The rotor of a three-pole 660 V switch carries three live blade pairs through 90° and must insulate them from each other and from its steel drive. One per switch, 30,000 a year.

Along the axis, from the middle pole:
- Poles at -40, 0 and 40 mm. Each has two blades, 20 mm wide and 2 mm thick, with inner faces 2.6 mm apart. Each blade edge has a notch at the axis, 4 mm long and 1 mm deep.
- Four springs per pole, 8.5 mm across, centred 6.5 mm either side of the axis. They push outward with 56 N and need a seat 11.9 mm from the pole plane.
- Housing bore 36 mm; beyond 56.5 mm it narrows to 27.3 mm bearings. Allow 0.45 mm of float each way.
- The drive's disc begins at 63.35 mm. Its spline reaches in to 55.85 mm: 20 mm over four teeth, 14 mm root, teeth 4.5 mm wide at ±40° to the line square to the blades.

Torque: 4.8 N m with dry contacts. Creepage: 12.5 mm.

With blades crossing the axis there is no room for a shaft, so the whole rotor is insulation: one BMC moulding, compression moulded along the blade openings.

The hubs are 32 mm across. Openings 20.3 mm wide leave 5.85 mm of material on each side of the blades to carry torque past them. Small ribs sit in the blades' notches with 0.4 mm of play each way lengthwise. They only locate the blades, and the opening's walls drive them. Grooves at the ends of each opening seat the springs.

Flanges of 35.4 mm nearly fill the bore and baffle it between poles. Without counting them, the surface between neighbouring spring grooves is still about 16 mm long.

The journals are 27 mm, with shoulders at 56.05 mm that set the float. Slides form a 7.5 mm deep spline socket in each end, so the part fits either way round. Teeth bear at 4.8 / (4 × 0.0085) = 141 N over about 1.8 × 6.9 mm between their rounded corners, or 11 MPa. About 3 mm of solid material parts socket and springs.

The model, in build123d:

```python
"""Rotor. Its axis is x, and the blades pass through it along z."""

from math import radians, tan
from build123d import *

POLE_PITCH = 40
POLES = (-POLE_PITCH, 0, POLE_PITCH)
DRAFT = 0.6
PLAY = 0.15
BLADE_T = 2
BLADE_W = 20
BLADE_GAP = 2.6
KEY_W = 4
KEY_H = 1
KEY_PLAY = 0.4
CUP_D = 8.8
CUP_H = 0.8
SPRING_FITTED = 9.4
SPRING_AT = BLADE_GAP / 2 + BLADE_T - CUP_H
BODY_L = 147
WEB = 4
CAP_L = 15
CAP_AT = BODY_L / 2 - CAP_L
HUB_D, HUB_SEAM = 32, 0.2
FLANGE_D, FLANGE_AT, FLANGE_T, FLANGE_DRAFT = 35.4, 14, 3, 0.3
END_FLOAT = 0.45  # each way, so that the rotor centres itself on the contacts
JOURNAL_D, SHOULDER_AT = 27, CAP_AT - WEB / 2 - END_FLOAT
OPENING_L, OPENING_CORNER, RIB_L, LIGHTENING_L, SPLINE_IN = 21, 2.5, 6, 8, 7.5
CAM_T = 10
SPLINE_D, SPLINE_ROOT, SPLINE_W, SPLINE_CORNER = 20, 14, 4.5, 0.6
SPLINE_TEETH = (-40, 40)  # uneven, so that the drive can't go in a quarter turn out of step with the blades
CAM_DEPTH = CAM_T + 2 * PLAY
ROTOR_END = BODY_L / 2 - CAM_DEPTH - END_FLOAT


def drafted(outline, z0, z1, draft=DRAFT, edge=0):
    """A sketch's prism that narrows from z0 to z1, where its edge may be rounded."""
    with BuildPart() as prism:
        extrude(outline.sketch, abs(z1 - z0), dir=(0, 0, 1), taper=draft)
        if edge:
            fillet(prism.edges().group_by(Axis.Z)[-1], edge)
    return Pos(0, 0, z0) * (prism.part if z1 > z0 else prism.part.mirror(Plane.XY))


def drive_spline(play=0):
    with BuildSketch() as spline:
        for angle in SPLINE_TEETH:
            Rectangle(2 * SPLINE_D, SPLINE_W + 2 * play, rotation=angle)
        Circle(SPLINE_D / 2 + play, mode=Mode.INTERSECT)
        Circle(SPLINE_ROOT / 2 + play)
        fillet(spline.vertices(), SPLINE_CORNER)
    return spline


rib = KEY_W / 2 - KEY_PLAY
straights = (OPENING_L - 2 * OPENING_CORNER, BLADE_W + 2 * PLAY - 2 * OPENING_CORNER)
with BuildPart() as rotor:
    with BuildSketch():
        Polygon((0, 0), (ROTOR_END, 0), (ROTOR_END - FLANGE_DRAFT, JOURNAL_D / 2), (SHOULDER_AT, JOURNAL_D / 2),
                (SHOULDER_AT - FLANGE_DRAFT, HUB_D / 2), (0, HUB_D / 2), align=None)
        # Flanges baffle the bore between the poles
        with Locations(*[(x, HUB_D / 2) for x in (FLANGE_AT, POLE_PITCH - FLANGE_AT, POLE_PITCH + FLANGE_AT)]):
            root, tip, height = FLANGE_T / 2, FLANGE_T / 2 - FLANGE_DRAFT, (FLANGE_D - HUB_D) / 2
            Polygon((-root, 0), (root, 0), (tip, height), (-tip, height), align=None)
    revolve(axis=Axis.X)
    add(Plane.YZ * drafted(drive_spline(PLAY), ROTOR_END, ROTOR_END - SPLINE_IN), mode=Mode.SUBTRACT)
    mirror(about=Plane.YZ)
    # A fine seam crosses each hub, where the mould parts
    with GridLocations(POLE_PITCH, 0, len(POLES), 1):
        Box(OPENING_L, HUB_D + 2 * HUB_SEAM, 2 * HUB_SEAM)
    with BuildSketch() as opening:
        Rectangle(*straights)
        offset(amount=OPENING_CORNER)
        with GridLocations(0, BLADE_W + 2 * PLAY, 1, 2):
            Rectangle(RIB_L, 2 * KEY_H - PLAY, mode=Mode.SUBTRACT)
    with BuildSketch() as mouth:
        spread = (HUB_D - 2 * rib) * tan(radians(DRAFT))
        Rectangle(*straights)
        offset(amount=OPENING_CORNER + spread / 2)
        Rectangle(2 * (SPRING_AT + SPRING_FITTED) + spread, CUP_D + spread)  # grooves seat the springs
    cores = [extrude(opening.sketch, rib, both=True, mode=Mode.PRIVATE), *[drafted(mouth, s * HUB_D / 2, s * rib) for s in (1, -1)]]
    with GridLocations(POLE_PITCH, 0, len(POLES), 1):
        add(cores, mode=Mode.SUBTRACT)
    with BuildSketch() as lightenings, GridLocations(POLE_PITCH, 0, len(POLES) - 1, 1):
        RectangleRounded(LIGHTENING_L, BLADE_W, WEB / 2)
    for side in (1, -1):
        add(drafted(lightenings, side * HUB_D / 2, side * WEB / 2), mode=Mode.SUBTRACT)

result = rotor.part
```
